A crouching toy robot, 270 mm tall, stands on its right leg alone. This is the front half of that leg with its shoe.

Datum: centre of the hip joint; X down the thigh, Z forwards, seam at Z 0. The trunk's flat wall at X 0 is 1.8 thick, with an 18.1 hole that has 1.2 deep keyways front and back, turned 5.4° from Z towards +Y. The leg must not turn in it.

The sole is a plane through (53, 25.1), square to a line 44° from X towards Y but for 0.75° of draft, by which it rises from the seam to the toe. The plate under it follows that slope. Behind Z 32 it widens into a 55 mm turntable. Ahead of that it narrows with the shoe, from 30 wide to a round toe, and reaches 50 in front of the seam; its 2.2 mm screw enters at Z 41.5.

The back shell, 1.8 thick, has a 0.6 lip on its inner half. Its screws come from behind, through 4.7 sockets with floors at (7.6, -6.2, 14) and (49.2, 12.4, 26).

A push on the head puts 1.5 N m on the hip and 2 N m on the sole. 100,000 yearly.

The leg is seen from all sides and carries the whole figure, so I make it a hollow ABS shell with 1.8 mm walls, moulded in one piece with the shoe. That avoids a joint at the ankle, where the moment is high.

At the hip, this shell forms the front half of a peg, 18 mm in diameter, with a 23 mm flange that locks behind the trunk's wall. Its key stops it turning, and the key's slanted flanks still draw from the mould. The peg is hollow, 14 mm inside, to avoid sink marks. The closed peg sees 1500/363 = 4 MPa.

The rim has a 0.7 mm deep rebate for the back shell's lip, which hides the seam and lines up the halves. Two 4.5 mm bosses enter the back shell's sockets and take its screws.

In the toe a solid pad takes the plate's screw, since the 1.8 mm sole alone would give it little thread. Toe cap, tongue and knee pad are raised by 0.7 mm.

The part in FreeCAD (millimetres):

```python
"""Right leg front."""

import FreeCAD as App
import Part
from FreeCAD import Vector
from math import copysign, cos, degrees, dist, hypot, pi, radians, sin, sqrt, tan


def pos(x, y=0, z=0):
    return App.Placement(Vector(x, y, z), App.Rotation())


def rot(axis, angle):
    return App.Placement(Vector(), App.Rotation(Vector(*axis), angle))


def placed(frame, shape):
    return shape.transformed(frame.toMatrix())


def along(origin, way, pull):
    """A frame with X along way, and Z as near to pull as that allows."""
    way = Vector(way).normalize()
    up = (pull - way * way.dot(pull)).normalize()
    return App.Placement(origin, App.Rotation(way, up.cross(way), up, "XZY"))


def bent(bend, share=1):
    """The frame of a limb's section at that share of its bend (centre on Y, angle)."""
    return pos(0, bend[0]) * rot((0, 0, 1), bend[1] * share) * pos(0, -bend[0])


def mirrored(outline):
    """An outline that is symmetric about the X axis, from its corners on the +Y side."""
    return [*outline, *((c[0], -c[1], *c[2:]) for c in outline[::-1])]


DRAFT, SHELL_DRAFT, RIB_DRAFT, PEG_DRAFT = 0.75, 1.5, 0.6, 3
WALL = 1.8
PLAY, SNUG = 0.1, 0.05                      # a side: sliding, and located
FRONT, BACK = 1, -1
PILOT_D, BOSS_D = 1.76, 4.5
PILOT_MAX = 13
LIP_H = 0.6
TRUNK = (pos(-6, 35.5, 150.5) * rot((0, 0, 1), 17) * rot((0, 1, 0), 7.5) * rot((1, 0, 0), 4.5)
         * along(Vector(0, 0, 0), Vector(0, 0, 1), Vector(1, 0, 0)))
HIP_AT, HIP_SLANT = (-26, 15), 48         # centre of the flat that a leg sits on, and its slope
HIP_PEG = (18, 23, WALL, 14)
FLANGE_T, KEY_RISE, KEY_FLANK = 1.8, 1.2, 50
LEG = ((0, -18, 18, 20, 22, 2.1, 0), (3, -19.5, 18, 19.8, 29, 2.1, -2), (7, -20, 17.5, 18.5, 35.5, 2.1, -3),
       (12, -19.5, 16.5, 14.5, 38, 2.2, -3), (19, -17.5, 15, 8.5, 35.5, 2.2, -1.5), (28, -16, 14.5, 13, 31, 2.3, 0),
       (37, -15.5, 15.5, 20, 29, 2.4, 0))
BEND = (80, 26.5)                         # centre on Y, angle from hip to hem
SHOE_H = 24
SHOE = ((-7, -8, 8, 10, 19, 2.4), (-3.5, -11.5, 11.5, 15, 31, 2.5), (0, -13.5, 13.5, 18.5, 38.5, 2.6), (4.5, -15, 15, 24, 44.5, 2.7),
        (9, -16, 16, 27.3, 48, 2.8), (15, -16.5, 16.5, 28.6, 49, 2.9), (SHOE_H, -16.7, 16.7, 28.8, 49.2, 3))
TOE_CAP = mirrored([(13.5, 14.5, 3), (SHOE_H - 0.8, 14.8)])
TONGUE = mirrored([(-9, 11), (8, 11.5, 6)])
SHOE_RISE = 0.7
KNEE_AT, KNEE_RISE = (14, -2.5), 0.7
KNEE_PAD = mirrored([(-10, 10, 7), (11, 8, 6.5)])
HEEL_SCREW, SOLE_SCREW, SOLE_BOSS_H = (12.5, -6.5, 26), 41.5, 6.5
LEG_SCREW = (7, -6.5, 14)
HIP = TRUNK * pos(*HIP_AT) * rot((0, 0, 1), 180 - HIP_SLANT)
THIGH = HIP.Rotation.multVec(Vector(1, 0, 0))
LEGS = along(HIP.Base + THIGH * SNUG, THIGH, THIGH.cross(Vector(0, 0, -1)))
FOOT = bent(BEND) * rot((0, 0, 1), degrees(THIGH.getAngle(Vector(0, 0, -1))) - BEND[1])   # the right sole stands level


def running(steps):
    """The running total of the steps, from 0."""
    run = [0]
    for step in steps:
        run.append(run[-1] + step)
    return run


def span(run, s):
    """The index of the last value in run that is not above s."""
    return sum(r <= s for r in run) - 1


def evened(rows, count):
    """Rows at even steps, on curves that pass through the given ones and never overshoot them."""
    steps = [hypot(b[0] - a[0], max(abs(v - u) for u, v in zip(a[1:5], b[1:5]))) for a, b in zip(rows, rows[1:])]
    rates = [[(v - u) / h for u, v in zip(a, b)] for a, b, h in zip(rows, rows[1:], steps)]
    slopes = [rates[0], *([2 * p * q / (p + q) if p * q > 0 else 0 for p, q in zip(a, b)] for a, b in zip(rates, rates[1:])), rates[-1]]
    run, out = running(steps), []
    for i in range(count):
        s = run[-1] * i / (count - 1)
        k = min(span(run, s), len(steps) - 1)
        t, h = (s - run[k]) / steps[k], steps[k]
        out.append([(1 + 2 * t) * (1 - t) ** 2 * a + t * (1 - t) ** 2 * h * p + t * t * (3 - 2 * t) * b + t * t * (t - 1) * h * q
                    for a, b, p, q in zip(rows[k], rows[k + 1], slopes[k], slopes[k + 1])])
    return out


def inset(rows, wall):
    """The rows of the surface that lies wall inside (or, if negative, outside) the given one."""
    fine, inward = evened(rows, 400), (1, -1, -1, -1)
    start, end = fine[0][0] + wall, fine[-1][0] - wall
    out = []
    for x in [start, *(r[0] for r in fine[::4] if start + 0.05 < r[0] < end - 0.05), end]:
        near = [(r, sqrt(max(wall ** 2 - (r[0] - x) ** 2, 0))) for r in fine if abs(r[0] - x) <= abs(wall) + 1e-6]
        sizes = [way * (max(way * r[i] + reach for r, reach in near) if wall > 0 else min(way * r[i] - reach for r, reach in near))
                 for i, way in enumerate(inward, 1)]
        if sizes[1] - sizes[0] > 1.5 and min(sizes[2:]) > 0.8:
            out.append([x, *sizes, *min(near, key=lambda n: abs(n[0][0] - x))[0][5:]])
    return out


def arch(row, side, tilt):
    """Points on one half of a section, from the seam over the crown to the seam; it leans in by the draft."""
    x, y0, y1, back, front, power, skew = row
    depth, middle, half = (front if side > 0 else back), (y0 + y1) / 2, (y1 - y0) / 2
    lean, fine = min(tan(radians(SHELL_DRAFT)) * depth, 0.3 * half), []
    for k in range(201):
        turn = k * pi / 200
        rise = abs(sin(turn)) ** (2 / power) if 0 < k < 200 else 0
        across = (half - lean * rise) * copysign(abs(cos(turn)) ** (2 / power), cos(turn))
        fine.append((x + tilt * depth * rise, middle + across + skew * (side > 0) * rise ** power, side * depth * rise))
    run = running(map(dist, fine, fine[1:]))
    points = [Vector(*fine[0])]
    for k in range(1, 12):
        s = run[-1] * k / 12
        i = span(run, s)
        a, b = Vector(*fine[i]), Vector(*fine[i + 1])
        points.append(a + (b - a) * ((s - run[i]) / (run[i + 1] - run[i])))
    points.append(Vector(*fine[-1]))
    return points, [Vector(way * tilt * depth, -lean, way * side * depth).normalize() * (run[-1] / 12) for way in (1, -1)]


def sections(rows, wall):
    """Evenly spaced rows, each with the tilt that gives the two end faces their draft."""
    rows = [(*r, 0)[:7] for r in rows]
    length = sum(hypot(b[0] - a[0], max(abs(v - u) for u, v in zip(a[1:5], b[1:5]))) for a, b in zip(rows, rows[1:]))
    rows = evened(inset(rows, wall) if wall else rows, min(max(round(length / 3), 5), 24))
    return [(r, tan(radians(DRAFT)) * (1 - 2 * (r[0] - rows[0][0]) / (rows[-1][0] - rows[0][0]))) for r in rows]


def spline(points, tangents, knots):
    """A smooth cubic through the points at the given parameters, with the given derivatives at its ends."""
    steps = [b - a for a, b in zip(knots, knots[1:])]
    rates = [(b - a) * (1 / h) for a, b, h in zip(points, points[1:], steps)]
    slopes = [tangents[0], *rates[1:], tangents[1]]
    for _ in range(40):
        for i in range(1, len(steps)):
            g, h = steps[i - 1], steps[i]
            slopes[i] = ((rates[i - 1] * h + rates[i] * g) * 3 - slopes[i - 1] * h - slopes[i + 1] * g) * (0.5 / (g + h))
    poles = [points[0], points[0] + slopes[0] * (steps[0] / 3)]
    for i in range(1, len(steps)):
        g, h = steps[i - 1], steps[i]
        poles.append(points[i] + slopes[i] * ((h - g) / 3) - (rates[i] * 3 - slopes[i] * 2 - slopes[i + 1]) * (g / 3))
    poles += [points[-1] - slopes[-1] * (steps[-1] / 3), points[-1]]
    curve = Part.BSplineCurve()
    curve.buildFromPolesMultsKnots(poles, [4] + [1] * (len(knots) - 2) + [4], knots, False, 3)
    return curve.toShape()


def half_body(rows, side, wall=0, past=1, bend=None):
    """One half of a smooth body along X, lofted through rows (x, y0, y1, back, front, fullness, skew).
    side 1 is the front (+Z), -1 the back; the body runs on a little past its seam at z = 0."""
    wires, length = [], rows[-1][0]
    for row, tilt in sections(rows, wall):
        points, (up, down) = arch(row, side, tilt)
        step = past / 3
        points = [points[0] - up * step, *points, points[-1] + down * step]
        curve = spline(points, [up, down], [-step, *(float(k) for k in range(13)), 12 + step])
        wire = Part.Wire([curve, Part.LineSegment(points[-1], points[0]).toShape()])
        if bend:
            share = (row[0] - wall) / (length - 2 * wall)
            wire = placed(bent(bend, share) * pos(-share * length), wire)
        wires.append(wire)
    return Part.makeLoft(wires, True, False, False, 8)


def prism(outline, z0, z1, draft=DRAFT):
    """A convex outline of corners (x, y) or (x, y, radius), drawn at z0 and carried to z1, where it is smaller by the draft."""
    def ring(z, shrink):
        corners, edges, tangents = [Vector(c[0], c[1], z) for c in outline], [], []
        turn = copysign(1, sum(a.x * b.y - b.x * a.y for a, b in zip(corners, corners[1:] + corners[:1])))
        for k, corner in enumerate(corners):
            a, b = (corner - corners[k - 1]).normalize(), (corners[(k + 1) % len(corners)] - corner).normalize()
            corner = corner + Vector(0, 0, turn).cross(a + b) * (shrink / (1 + a.dot(b)))
            radius = outline[k][2] - shrink if len(outline[k]) > 2 else 0
            half = a.getAngle(b) / 2
            reach = radius * tan(half)
            crown = corner + (b - a).normalize() * (radius * (1 / cos(half) - 1))
            tangents.append((corner - a * reach, corner + b * reach, crown if radius else None))
        for (start, end, crown), following in zip(tangents, tangents[1:] + tangents[:1]):
            if crown:
                edges.append(Part.Arc(start, crown, end).toShape())
            edges.append(Part.LineSegment(end, following[0]).toShape())
        return Part.Wire(edges)
    return Part.makeLoft([ring(z0, 0), ring(z1, abs(z1 - z0) * tan(radians(draft)))], True, True)


def pin(at, d, z0, z1, draft):
    """A round pin along Z, of diameter d at z0, that narrows towards z1."""
    height = abs(z1 - z0)
    return Part.makeCone(d / 2, d / 2 - height * tan(radians(draft)), height, Vector(at[0], at[1], z0), Vector(0, 0, copysign(1, z1 - z0)))


def turned(corners, axis):
    """A solid of revolution from a closed profile."""
    return Part.Face(Part.makePolygon([*corners, corners[0]])).revolve(Vector(0, 0, 0), axis, 360)


def turned_x(profile):
    """A solid of revolution from corners (along, radius) about X."""
    return turned([Vector(a, b, 0) for a, b in profile], Vector(1, 0, 0))


def keyed_neck(r, x0, x1):
    """A round neck along X that rises to a key above and below, with flanks that draw from either limb's mould."""
    y, z = r * cos(radians(KEY_FLANK)), r * sin(radians(KEY_FLANK))
    crest, edges = y - (r + KEY_RISE - z) * tan(radians(KEY_FLANK)), []
    for e in (1, -1):
        corners = [Vector(x0, e * u, e * v) for u, v in ((y, -z), (r, 0), (y, z), (crest, r + KEY_RISE), (-crest, r + KEY_RISE), (-y, z))]
        edges.append(Part.Arc(*corners[:3]).toShape())
        edges += [Part.LineSegment(a, b).toShape() for a, b in zip(corners[2:], corners[3:])]
    return Part.Face(Part.Wire(edges)).extrude(Vector(x1 - x0, 0, 0))


def peg(frame, sizes, gap=SNUG):
    """A keyed, flanged peg along the frame's X."""
    neck, flange, cone, seat = sizes[0] / 2, sizes[1] / 2, tan(radians(PEG_DRAFT)), SNUG + sizes[2] + gap
    tip = seat + FLANGE_T
    head = [(seat + (flange - neck) * cone, flange), (tip, flange), (tip + (flange - 1) * cone, 1), (tip + (flange - 1) * cone, 0)]
    return placed(frame, keyed_neck(neck, -1, seat + 0.5).fuse(turned_x([(seat - cone, 0), (seat - cone, neck - 1), *head])))


def peg_bore(frame, sizes, gap=SNUG):
    """The hollow in a peg."""
    r, end, cone = sizes[3] / 2, SNUG + sizes[2] + gap, tan(radians(PEG_DRAFT))
    return placed(frame, turned_x([(-3, 0), (-3, r), (end, r), (end + (r - 1) * cone, 1), (end + (r - 1) * cone, 0)]))


def key_frame(origin, way, one, other):
    """The frame of a keyed peg between two limbs: its keys lie midway between the pulls of their moulds."""
    a, b = (frame.Rotation.multVec(Vector(0, 0, 1)) for frame in (one, other))
    return along(origin, way, a + b * copysign(1, a.dot(b)))


def seam_slab(body, z0, z1):
    """The outline that a body has at its seam, carried from z0 to z1."""
    seam = Part.makePlane(400, 400, Vector(-200, -200, 0)).common(body)
    return [face.translated(Vector(0, 0, z0)).extrude(Vector(0, 0, z1 - z0)) for face in seam.Faces]


def pilot(at):
    """A led-in hole for a thread-forming screw, upwards from its mouth."""
    r = PILOT_D / 2
    profile = [(0, -1), (r + 0.2, -1), (r + 0.2, 0), (r, 0.2), (r - PILOT_MAX * tan(radians(RIB_DRAFT)), PILOT_MAX), (0, PILOT_MAX)]
    return turned([Vector(a, 0, b) for a, b in profile], Vector(0, 0, 1)).translated(at)


HIP_KEYS = key_frame(LEGS.Base, THIGH * -1, TRUNK, LEGS)


def on_leg(x, y, z=0):
    """A place on the straight leg, carried round its bend."""
    return bent(BEND, x / LEG[-1][0]) * pos(0, y, z)


def leg_body(side, wall=0):
    return half_body(LEG, side, wall, bend=BEND).fuse(placed(FOOT, half_body(SHOE, side, wall, past=1.5)))


def sole_pilot(outside=1):
    """The pilot hole in the right sole, for a screw from the sole plate."""
    return placed(FOOT * pos(SHOE_H, 0, SOLE_SCREW) * rot((0, 1, 0), -90),
                  pin((0, 0), PILOT_D - 0.12, SOLE_BOSS_H - 0.3, -outside, -RIB_DRAFT))


def make_leg():
    shell = leg_body(FRONT)

    # Relief: the parts of a slightly larger body that lie within the outlines
    raised = half_body(SHOE, FRONT, -SHOE_RISE, past=0.7)
    for outline in (TOE_CAP, TONGUE):
        shell = shell.fuse(placed(FOOT, raised.common(prism(outline, -0.5, 60))))
    knee = half_body(LEG, FRONT, -KNEE_RISE, bend=BEND)
    shell = shell.fuse(knee.common(placed(on_leg(*KNEE_AT), prism(KNEE_PAD, 15, 45, PEG_DRAFT))))

    key = LEGS.inverse() * HIP_KEYS
    shell = shell.fuse(peg(key, HIP_PEG))
    shell = shell.cut(Part.makeBox(400, 400, 200, Vector(-200, -200, -200)))   # all beyond the seam
    shell = shell.cut(leg_body(FRONT, WALL))
    shell = shell.cut(peg_bore(key, HIP_PEG))

    # The rebate for the lip on the back shell's rim
    for slab in seam_slab(leg_body(BACK, WALL / 2 - SNUG), -1, LIP_H + PLAY):
        shell = shell.cut(slab)

    # a pad in the toe for the sole plate's screw
    middle = leg_body(FRONT, WALL / 2)
    x0, x1, y = SHOE_H - SOLE_BOSS_H - 1, SHOE_H - 1.2, BOSS_D / 2
    pad = prism([(x0, -y), (x1, -y), (x1, y), (x0, y)], SOLE_SCREW - BOSS_D / 2, 60, -RIB_DRAFT)
    shell = shell.fuse(placed(FOOT, pad).common(middle))
    shell = shell.cut(sole_pilot())

    # Bosses with pilot holes
    for at in (on_leg(*LEG_SCREW).Base, (FOOT * pos(*HEEL_SCREW)).Base):
        post = pin((at.x, at.y), BOSS_D, at.z, 60, -RIB_DRAFT).cut(pilot(at))
        shell = shell.fuse(post.common(middle))
    return shell.removeSplitter()


result = make_leg()
Part.show(result)
```
